The mower's wheels stand closer together than their own diameter: on each side the axles are 165 mm apart, and both lie 87 mm above the ground. The rims are in one plane. The tyres must never touch, whatever way the wheels are turned. Please find one tyre that fits all four places.

The rim is 112 mm across and 25 mm wide, between two flanges of 116 mm that are each 2.5 mm thick. It has 17 ribs, 3.6 mm wide and 1.5 mm high. The tyre may be fitted either way round.

It has to climb a 40% slope of wet grass and scrub sideways in every turn. One wheel may carry 98 N and 4 N m. Soil should not cake on. Expect sun, ozone and a yearly need of 20,000.

A radius of 87 mm on 165 mm centres means the tread circles overlap by 9 mm. The treads must therefore run in different planes. I put the lugs on one half of the tyre's 30 mm width, centred 7.5 mm from one face. Fitted the other way round on the neighbouring wheel, they pass with more than 7 mm between them. The plain ring is only about 65 mm in radius, so the other wheel's lugs clear it too.

There are 17 lugs, one for each rib on the rim. Each is about 22 mm long round the tread and thins to 5.2 mm across it at the tip, so it digs in. Round scoops along the flanks give soil less to hold on to. At their feet, though, neighbouring lugs would stand only about 3 mm apart, and soil would lodge in the sharp corners on the ring. So a valley 4 mm wide runs between each pair, with a round floor of 2 mm radius. It is sunk up to 1.6 mm into the ring and leaves nearly 8 mm of rubber over the rim. Along the scoops the feet still meet the ring in sharp corners, but there the gap widens to about 13 mm and opens sideways, so soil has a way out. Round these corners too, by 1 mm, before the mould is cut. A rib behind each lug braces it against sideways scrub.

EPDM stands sun and ozone. The tyre is compression moulded, parted through the middle of the lugs. Its bore is 0.8 mm smaller in radius than the rim, so it grips, and slots over the rim's ribs carry the torque.

CAD program (build123d, mm):

```python
"""Tyre. Origin on the face beside the lugs, z through the tyre. Round scoops run out along the lugs' flanks, and a valley with a round floor parts the feet of neighbouring lugs. It is turned round on one of the two wheels on each side, so that the lugs pass each other."""

from build123d import *

LUGS, LUG_R, LUG_W, LUG_PLANE, LUG_TIP, LUG_ROOT = 17, 87, 22, 7.5, 5.2, 16
SCOOP_R, SCOOP_DEPTH = 6.6, 5.8
VALLEY_W, VALLEY_H, VALLEY_FLOOR = 4, 8, 63.1  # the floor's radius from the axle; it lies in the ring, so that no sharp corner is left where the lugs are closest
TYRE_R, TYRE_W, RIM_R, TYRE_GRIP = 62.3, 30, 56, 0.8
RIM_FLANGE = 2.5
DISC_R = 58


def turned(profile):
    """A solid of revolution about z from (r, z) corners; a third size rounds that corner."""
    with BuildPart() as p:
        with BuildSketch(Plane.XZ) as section:
            Polygon(*(corner[:2] for corner in profile), align=None)
            for r, z, radius in (corner for corner in profile if len(corner) == 3):
                fillet(section.vertices().sort_by_distance((r, z, 0))[0], radius)
        revolve(axis=Axis.Z)
    return p.part


bore, seat = RIM_R - TYRE_GRIP, DISC_R + 0.05
with BuildPart() as p:
    with BuildPart(mode=Mode.PRIVATE) as lug:
        for r, z0, z1, wide in ((TYRE_R - 1.5, 0, LUG_ROOT, LUG_W - 1.6), (LUG_R + 0.5, LUG_PLANE - LUG_TIP / 2, LUG_PLANE + LUG_TIP / 2, LUG_W)):
            with BuildSketch(Plane.YZ.offset(r)):
                half = [(wide / 2 - 0.5, z0), (wide / 2, LUG_PLANE), (wide / 2 - 0.5, z1)]
                Polygon(*half, *[(-y, z) for y, z in half[::-1]], align=None)
        loft(ruled=True)
        Cylinder(LUG_R, 3 * TYRE_W, mode=Mode.INTERSECT)
        with Locations(*(Pos(0, 0, z) * Rot(0, 0, way * 180 / LUGS) * Rot(0, 90, 0) for way in (-1, 1) for z in (SCOOP_DEPTH - SCOOP_R, LUG_ROOT + SCOOP_R - SCOOP_DEPTH))):
            Cylinder(SCOOP_R, 2 * LUG_R + 10, mode=Mode.SUBTRACT)
        for z, r in ((10, 70), (18, 65.2), (TYRE_W - 1.5, TYRE_R + 0.7)):
            with BuildSketch(Plane.XY.offset(z)):
                Polygon((TYRE_R - 2, -3.2), (r, -2.2), (r, 2.2), (TYRE_R - 2, 3.2), align=None)
        loft(ruled=True)
    add(turned([(seat, 0), (TYRE_R, 0), (TYRE_R + 2.4, LUG_PLANE - 0.7), (TYRE_R + 2.4, LUG_PLANE + 3), (TYRE_R + 0.2, TYRE_W - 0.5), (TYRE_R - 0.3, TYRE_W), (seat, TYRE_W),
                (seat, TYRE_W - RIM_FLANGE), (bore, TYRE_W - RIM_FLANGE), (bore, RIM_FLANGE), (seat, RIM_FLANGE)]))
    with PolarLocations(0, LUGS):
        add(lug.part)
    with BuildSketch():
        with PolarLocations(RIM_R, LUGS):
            Rectangle(3.1, 3.6)
        with PolarLocations(VALLEY_FLOOR + VALLEY_H / 2, LUGS, start_angle=180 / LUGS):
            SlotOverall(VALLEY_H, VALLEY_W)
    extrude(amount=TYRE_W, mode=Mode.SUBTRACT)

result = p.part
```
